- Fixed axle through a steel block, with a driven wheel turning on each end, in a pallet truck's drive unit.
- Distances are from the axle's middle, alike on both sides.
- Block: 66.7 wide, bore 25. The axle must not turn or shift in it.
- Each wheel has two ball bearings, 20 bore and 12 wide, at 36 to 48 and 80 to 92, with a loose spacer between their inner rings. Inner rings are 27 outside.
- Outside the bearings come a washer, a spacer and a chain guard, 15.9 thick together, with holes for an M8 screw. They must be clamped to the axle.
- Worst load: 2.4 kN up at each wheel's middle (56), with 1.1 kN of chain pull, also nearly upward, at 94.6.
- Wheels come off in the depot for new tyres.
- Quantity: 600 a year.

Wheel load and chain pull both bend the axle upward, and the worst section is at the shoulder beside the inner bearing. There, 2,412 × 20 + 1,139 × 58.6 = 115,000 N mm on a 20 mm diameter gives 146 MPa. C45 carries that without hardening, since the bearings, not the axle, do the turning.

The middle, 72 mm long, is 25.04 mm in diameter and pressed into the block. It stands 2.7 mm out of the block on each side, and those shoulders locate the inner rings while staying below their 27 mm outside.

The ends are 19.985 mm, so bearings slide on and off by hand. They stop at 91.5 mm, 0.5 mm short of the outer bearing's end face. The end screw therefore clamps rings and spacer against the shoulder and does not bottom on the axle. Each end is tapped M8, 18 mm deep. I turn the piece between centres, which keeps all seats on one axis.

CAD program (build123d, mm):

```python
"""Wheel axle."""

from build123d import *

PRESS = 0.04
SLIDE = 0.015
AXLE_D = 20
WHEEL_W = 40
WHEEL_X = 36
BOSS = (68, 16)
AXLE_MID = 25
X = Vector(1, 0, 0)
Z = Vector(0, 0, 1)
HIGH = (Align.CENTER, Align.CENTER, Align.MAX)


def outline(points, r=0, plane=Plane.XY):
    area = sum(p[0] * q[1] - p[1] * q[0] for p, q in zip(points, points[1:] + points[:1]))
    with BuildSketch(plane) as shape:
        Polygon(*(points if area > 0 else points[::-1]), align=None)
        if r:
            fillet(shape.vertices(), r)
    return shape.sketch


def blind_holes(points, d, depth, plane):
    with Locations(*[plane.location * Pos(*p) for p in points]):
        Cylinder(d / 2, depth, align=HIGH, mode=Mode.SUBTRACT)


def chamfered(profile):
    """Corners (r, z) of a turned section; a third number is a chamfer there."""
    points = []
    for before, p, after in zip(profile[-1:] + profile, profile, profile[1:] + profile[:1]):
        corner = Vector(p[:2])
        cuts = [corner + (Vector(q[:2]) - corner).normalized() * p[2] for q in (before, after)] if len(p) > 2 else [corner]
        points += [(round(c.X, 4), round(c.Y, 4)) for c in cuts]
    return points


def turned(profile):
    revolve(outline(chamfered(profile), plane=Plane.XZ), Axis.Z)


def symmetric(half):
    """A turned section from its upper half, which runs outward from the middle."""
    return [(p[0], -p[1], *p[2:]) for p in reversed(half)] + half


BOSS_END = WHEEL_W + BOSS[1]
AXLE_HALF, AXLE_THREAD = WHEEL_X + BOSS_END - 0.5, 18  # the end screw clamps inner rings and spacer against the axle's shoulder
WHEEL_AXLE = symmetric([((AXLE_MID + PRESS) / 2, WHEEL_X, 0.5), ((AXLE_D - SLIDE) / 2, WHEEL_X), ((AXLE_D - SLIDE) / 2, AXLE_HALF, 0.6), (0, AXLE_HALF)])

with BuildPart() as axle:
    turned(WHEEL_AXLE)
    for way in (Z, -Z):
        blind_holes([(0, 0)], 8, AXLE_THREAD, Plane(way * AXLE_HALF, X, way))

result = axle.part
```
